- Sits under the heads of the screws that hold a robot's aluminium forearm to its reducer.
- Screws: eight M6 socket heads, 10 mm across, on a 54 mm circle, tightened to 17 Nm.
- Seat: a machined face 70 mm across in as-cast A356, which yields at about 80 MPa, with a 42 mm hole in its middle.
- In that hole sits the 41.8 mm collar of a plastic cable tube, flush with the seat. The tube goes on through the ring at 32.8 mm diameter, and its collar must be kept from coming out.
- The ring is put in through a 70 mm opening.
- Needed: 400 a year.

Each screw pulls with about 17 Nm / (0.2 × 6 mm) = 14 kN. A bare head would press on 44 mm² of aluminium with some 320 MPa and sink in, and the preload would be lost. One common ring shares the load. Between its 66 mm rim and the 42 mm hole it has about 1760 mm² of seat, so eight screws average 8 × 14 kN / 1760 mm² = 64 MPa.

It has to be hard and stiff to spread the load between the heads, so it is 3 mm spring steel. The shape is flat, and laser cutting gives the outline and all the holes at once.

At 66 mm it passes the 70 mm opening. The 33 mm bore just clears the tube and covers its collar, so the ring also holds the tube in place without any screws of its own.

The part in CadQuery (millimetres):

```python
"""Neck ring."""

import cadquery as cq

CLEAR = {3: 3.4, 4: 4.5, 5: 5.5, 6: 6.6, 8: 9, 10: 11, 12: 13.5, 16: 18}

WAVE_32 = {"output_pcd": 54, "output_screw": 6, "output_screws": 8}
TUBE_D = 33
NECK_RING = (66, TUBE_D, 3)


def pressure_ring_blank(size, unit):
    """Hard strip that spreads the output screws' load on the aluminium"""
    count = unit["output_screws"]
    return (
        cq.Workplane("XY")
        .circle(size[0] / 2)
        .circle(size[1] / 2)
        .polarArray(unit["output_pcd"] / 2, 180 / count, 360, count)
        .circle(CLEAR[unit["output_screw"]] / 2)
        .extrude(size[2])
    )


result = pressure_ring_blank(NECK_RING, WAVE_32)
```
